A potentiometer reads the angle of a servo's output shaft, and this piece joins the two. Any slack between them makes the servo hunt; any axial push damages the sensor.

Both shafts share one axis, and z = 0 is where they meet. From z = 0 up to 2.8 mm stands the sensor shaft, 1.5 mm across with a flat 0.4 mm from the axis. Around it is a socket in the output shaft: 3.5 mm across, flat 1.25 mm from the axis, 5.8 mm deep, narrowing upward by 0.3 deg per side. The two flats face the same way.

The piece stays on the sensor when the output shaft is lifted off, and the shaft must go back on one way only. Movement is up to 545 deg/s, torque only the sensor's friction. Temperature 0 to 50 °C. Sizes of socket and piece can be held to ±0.035 mm. 30,000 a year.

It must grip one shaft, slide in the other and still have no slack, so the piece has to be its own spring. Acetal springs and slides well, and injection moulding forms the small details.

The D-shaped hole is 0.05 mm tight on the sensor shaft. The outside is 3.4 mm, 0.1 mm smaller than the socket, which leaves room to swell from the press fit and from heat. At 5.5 mm long it ends 0.3 mm short of the socket's floor, so axial push never reaches the sensor.

A 0.8 mm slit runs 2.6 mm down from the top and splits the end into a tongue and a prong. It stops 0.1 mm above the sensor shaft, so the grip stays whole. A ridge on the tongue presses on the socket's flat, and a 60 deg bead on the prong presses on the round opposite. Each is drawn 0.04 mm into the socket, so together they still press when the sizes are at their limits.

The part in OpenSCAD (millimetres):

```openscad
// Coupler.

$fn = 96;

DRAFT = 0.6;
EDGE = 0.1;
LEAD_IN = 0.3;
END_FLOAT = 0.15;
// D socket in the shaft: the coupler enters one way only
KEY_D = 3.5;
KEY_FLAT = 1.25;
KEY_DEPTH = 5.8;
POT_SHAFT_D = 1.5;
POT_FLAT = 0.4;
// the play leaves room to swell, by the press fit and by heat
COUPLER_L = KEY_DEPTH - 2 * END_FLOAT;
COUPLER_PLAY = 0.1;
COUPLER_GRIP = 0.05;
TONGUE_L = 2.6;
TONGUE_SLIT = 0.8;
TONGUE_ROOM = 0.04;
TONGUE_PRESS = 0.04;
RIDGE_R = 0.3;
RIDGE_L = 2.3;
HEEL_ANGLE = 60;
eps = 0.01;

ridge_z = COUPLER_L - 2 * RIDGE_R;
hole_flat = POT_FLAT - COUPLER_GRIP / 2;
socket_flat = KEY_FLAT - ridge_z * tan(DRAFT / 2);
socket_r = KEY_D / 2 - ridge_z * tan(DRAFT / 2);

// A round with one flat, toward +y.
module d_outline(d, flat) {
    difference() {
        circle(d = d);
        translate([-d, flat]) square(2 * d);
    }
}

// Lengthwise section from x = start to a drafted side, chamfered at the top.
module side_profile(start, side) {
    slope = tan(DRAFT / 2);
    chamfer = 2 * EDGE;
    polygon([
        [start, 0],
        [side, 0],
        [side - (COUPLER_L - chamfer) * slope, COUPLER_L - chamfer],
        [side - COUPLER_L * slope - chamfer, COUPLER_L],
        [start, COUPLER_L]
    ]);
}

module body() {
    intersection() {
        rotate_extrude() side_profile(0, (KEY_D - COUPLER_PLAY) / 2);
        rotate([90, 0, 90])
            linear_extrude(2 * KEY_D, center = true)
                side_profile(-KEY_D, KEY_FLAT - TONGUE_ROOM);
    }
}

module shaft_hole() {
    translate([0, 0, -eps])
        linear_extrude(COUPLER_L + 2 * eps)
            d_outline(POT_SHAFT_D - COUPLER_GRIP, hole_flat);
    rotate_extrude()
        polygon([
            [0, -eps],
            [POT_SHAFT_D / 2 + EDGE, -eps],
            [POT_SHAFT_D / 2 + EDGE, 0],
            [hole_flat - EDGE, 2 * LEAD_IN],
            [0, 2 * LEAD_IN]
        ]);
}

module slit() {
    translate([-KEY_D / 2, hole_flat, COUPLER_L - TONGUE_L])
        mirror([0, 1, 0])
            cube([KEY_D, TONGUE_SLIT, TONGUE_L + eps]);
}

module ridge() {
    translate([0, socket_flat + TONGUE_PRESS - RIDGE_R, ridge_z])
        rotate([0, 90, 0])
            cylinder(r = RIDGE_R, h = RIDGE_L, center = true);
}

module heel() {
    rotate([0, 0, -90 - HEEL_ANGLE / 2])
        rotate_extrude(angle = HEEL_ANGLE)
            translate([socket_r + TONGUE_PRESS - RIDGE_R, ridge_z])
                circle(RIDGE_R);
}

union() {
    difference() {
        body();
        shaft_hole();
        // a slit frees the tongue; the ridge at its tip is drawn as far into the socket's flat as it springs
        slit();
    }
    ridge();
    // the heel, a bead on the other prong, is drawn as far into the socket's round
    heel();
}
```
